An underwater inspection vehicle is heavy at its right bow, where a camera drive hangs. Two equal floats, one under the other, lift that corner from below a deck plate.

Positions are in mm right of the centreline / aft of the vehicle's datum.

- Net lift of at least 1.2 N each in fresh water.
- The deck's flat underside has M4 threads at 103/48 and 103/110.
- Free room: a round hull reaches out to 65, and an upright plate begins at 139. Cross plates end at 21 and begin again at 137.
- The pair may hang at most 60 mm below the deck.
- Depth 200 m (2 MPa), fresh and sea water.
- 24 a year.

Lift at 2 MPa calls for a closed-cell foam that doesn't crush, so I take rigid PVC foam of 200 kg/m³. It is routed from 25 mm sheet; two layers hang 50 mm deep.

The block is 66 x 110 mm. That leaves 5 mm to the hull and 3 mm to each of the plates around it, so it goes in without rubbing. Its volume is about 179 cm³. Each cubic centimetre lifts 0.8 g net, so one float gives 143 g, or 1.4 N.

Two 4.5 mm holes match the deck's threads and let one long screw pass through both layers. They lie on the block's middle line, 62 mm apart, so the float can't turn. The corners have 8 mm radii. Both floats are the same piece.

The part in build123d (millimetres):

```python
"""Bow float."""

from functools import cache
from build123d import *

FOAM = 25
TRIM_FLOAT_SPOTS = [(140, 206), (270, 194)]
BOW_FLOAT, BOW_FLOAT_SPOTS = [(70, 24, 8), (136, 24, 8), (136, 134, 8), (70, 134, 8)], [(103, 48), (103, 110)]  # it carries the servo's side
Z = Vector(0, 0, 1)
CLEARANCE = {2.5: 2.9, 3: 3.4, 4: 4.5, 5: 5.5, 8: 9}


def at_z(points, z):
    return [(x, y, z) for x, y in points]


def seat(at, out, x=None):
    """The place of a part whose z points along out."""
    return Location(Plane(origin=at, z_dir=out, x_dir=x))


def outline(corners):
    """A face through corners (x, y) or (x, y, radius)."""
    with BuildSketch(mode=Mode.PRIVATE) as face:
        area = sum(a[0] * b[1] - b[0] * a[1] for a, b in zip(corners, [*corners[1:], corners[0]]))
        Polygon(*[c[:2] for c in corners][::1 if area > 0 else -1], align=None)
        for x, y, *radius in corners:
            if radius:
                fillet(face.vertices().sort_by_distance((x, y, 0))[0], radius[0])
    return face.sketch


def section(profile):
    """The half section of a round piece, from its corners (diameter, z) or (diameter, z, radius)."""
    return Plane.XZ * outline([(d / 2, *rest) for d, *rest in profile])


def holes(points, along, d, depth, **more):
    """A row of a hole table: where the drill enters, its way, size and depth."""
    return [dict(at=tuple(p), along=tuple(along), d=d, depth=depth, **more) for p in points]


def clear(points, along, m, depth, sunk=False):
    return holes(points, along, CLEARANCE[m], depth + 0.5, **({"countersink": 2.25 * m} if sunk else {}))


@cache
def cutter(d, depth, wide, wide_depth, countersink, flat):
    mouth = [(countersink, 0), (wide, (countersink - wide) / 2)] if countersink else [(wide, 0)]
    step = [(wide, wide_depth), (d, wide_depth)] if wide != d else []
    with BuildPart(mode=Mode.PRIVATE) as tool:
        revolve(section([(0, 0), *mouth, *step, (d, depth), (0, depth + (0 if flat else 0.3 * d))]), Axis.Z)
    return tool.part


def drill(table):
    """Cuts the holes of a table in the piece being built, threads plain at their major diameter."""
    for hole in table:
        wide = hole.get("tap") or hole.get("ream") or hole["d"]
        with Locations(seat(hole["at"], hole["along"])):
            add(cutter(hole["d"], hole["depth"], wide, hole.get("tap_depth", hole["depth"] - 0.5), hole.get("countersink", 0), "flat" in hole),
                mode=Mode.SUBTRACT)


TRIM_FLOAT_HOLES, BOW_FLOAT_HOLES = (clear(at_z(spots, FOAM), -Z, 4, FOAM) for spots in (TRIM_FLOAT_SPOTS, BOW_FLOAT_SPOTS))
corners = BOW_FLOAT
table = BOW_FLOAT_HOLES

with BuildPart() as layer:
    extrude(outline(corners), FOAM)
    drill(table)

result = layer.part
```
